A gear motor's output axis ends, on the side away from the wheel, in a stub that turns a light sensor disc and runs in the case. Counting z outward from the middle of the case, a free-running gear needs an end face to rest on at z = 1.0, the case wall lies from 8.1 to 9.4 with a 5.6 mm bearing hole that opens to 6.2 mm at its inner mouth, and the disc needs the standard end of 5.4 mm with 3.7 mm flats from 10.5 to 18.5. The stub is joined for good to a 2.5 mm steel pin, whose last 5.7 mm are squared to 2 mm and end at z = 12.5; a crown gear's rim passes 3.75 mm from the axis, between z = 1.8 and 4.4. Bearing load is 2.7 N, the disc is pulled off with 35 N, and the yearly number is 40,000.

The loads are light and the shape is round with a blind socket, so I mould it in acetal, which runs in the case wall without a bush.

The body is 5.4 mm across and passes the crown gear's rim with 1 mm to spare. Its end at z = 1.0 is the rest for the free gear. A 7 mm collar from z = 6.9 to 7.9 sits 0.2 mm under the case wall. When the disc is pulled off, the ring of collar outside the hole's mouth, about 8.3 mm², bears 35 / 8.3 = 4.2 MPa.

The socket has a loose, slightly tapered mouth that guides the pin. It then grips on two lands of 1.5 mm, one round and one square, each 0.05 mm tight, so the press force stays low and the square carries the turn. The mould parts at the collar. A 1.9 mm bore in the tip follows the usual shaft pattern.

The model, in CadQuery:

```python
"""Encoder shaft. The inner half of the output shaft; the second gear rests on its end."""

import math
import cadquery as cq

CASE_W = 18.8
WALL = 1.3
DRAFT = 1
PIN_DRAFT = 0.55
PRESS = 0.05
SEAT = 0.1
SHAFT_FLOAT = 0.2
SECOND_Z = -0.8
SHAFT_D = 5.4
SHAFT_FLATS = 3.7
SHAFT_L = 37
FLAT_L = 8
END_BORE_D, END_BORE_L, COLLAR_D, COLLAR_T, LEAD_IN = 1.9, 5, 7, 1, 0.3
OUTPUT_PIN_D = 2.5
OUTPUT_PIN_L = 25
SQUARE_AF = 2
SQUARE_L = 5.7
LAND_L = 1.5  # the socket grips the pin on two such lands, the round and the tip of the square
FLOOR = CASE_W / 2 - WALL
FLAT_Z = SHAFT_L / 2 - FLAT_L


def lean(height, degrees=DRAFT):
    """How far a drafted face leans over that height."""
    return height * math.tan(math.radians(degrees))


def two_flats(diameter, flats, z):
    r, y = diameter / 2, flats / 2
    x = math.sqrt(r**2 - y**2)
    return (
        cq.Workplane("XY", origin=(0, 0, z))
        .moveTo(-x, -y)
        .lineTo(x, -y)
        .threePointArc((r, 0), (x, y))
        .lineTo(-x, y)
        .threePointArc((-r, 0), (-x, -y))
        .close()
    )


def pin_socket(start):
    """The room for one end of the output pin, from its mouth at start. The tapered square turns the pin into line,
    and the two lands bite only over the last 1.3 of its way in."""
    tip, tight = OUTPUT_PIN_L / 2, (OUTPUT_PIN_D - PRESS) / 2
    shoulder = tip - SQUARE_L + SEAT
    square = [
        (shoulder, OUTPUT_PIN_D + SEAT),
        (shoulder + 2 * LEAD_IN, SQUARE_AF + SEAT),
        (tip - LAND_L - LEAD_IN, SQUARE_AF + PRESS),
        (tip - LAND_L, SQUARE_AF - PRESS),
        (tip, SQUARE_AF - PRESS),
    ]
    socket = cq.Workplane("XY")
    for z, across in square:
        socket = socket.copyWorkplane(cq.Workplane("XY", origin=(0, 0, z))).rect(across, across)
    socket = socket.loft(ruled=True).intersect(cq.Workplane("XY").circle(tight).extrude(tip))
    land = shoulder - LAND_L
    bore = (
        cq.Workplane("XZ")
        .polyline([
            (0, start),
            (OUTPUT_PIN_D / 2 + LEAD_IN, start),
            (tight + PRESS + lean(land - start, PIN_DRAFT), start + LEAD_IN),
            (tight + PRESS, land - LEAD_IN),
            (tight, land),
            (tight, shoulder),
            (0, shoulder),
        ])
        .close()
        .revolve(360, (0, 0), (0, 1))
    )
    return socket.union(bore)


start = SHAFT_FLOAT - SECOND_Z
collar = COLLAR_T

thrust = FLOOR - SHAFT_FLOAT
flatted = (
    two_flats(SHAFT_D, SHAFT_FLATS, FLAT_Z)
    .extrude(FLAT_L, taper=PIN_DRAFT)
    .faces(">Z")
    .edges()
    .chamfer(LEAD_IN)
)
shaft = (
    cq.Workplane("XZ")
    .polyline([
        (0, start),
        (SHAFT_D / 2 - lean(thrust - collar - start), start),
        (SHAFT_D / 2, thrust - collar),
        (COLLAR_D / 2, thrust - collar),
        (COLLAR_D / 2, thrust),
        (SHAFT_D / 2, thrust),
        (SHAFT_D / 2, FLAT_Z),
        (0, FLAT_Z),
    ])
    .close()
    .revolve(360, (0, 0), (0, 1))
    .union(flatted)
    .copyWorkplane(cq.Workplane("XY", origin=(0, 0, SHAFT_L / 2)))
    .circle(END_BORE_D / 2)
    .cutBlind(-END_BORE_L, taper=PIN_DRAFT)
    .cut(pin_socket(start))
)

result = shaft
```
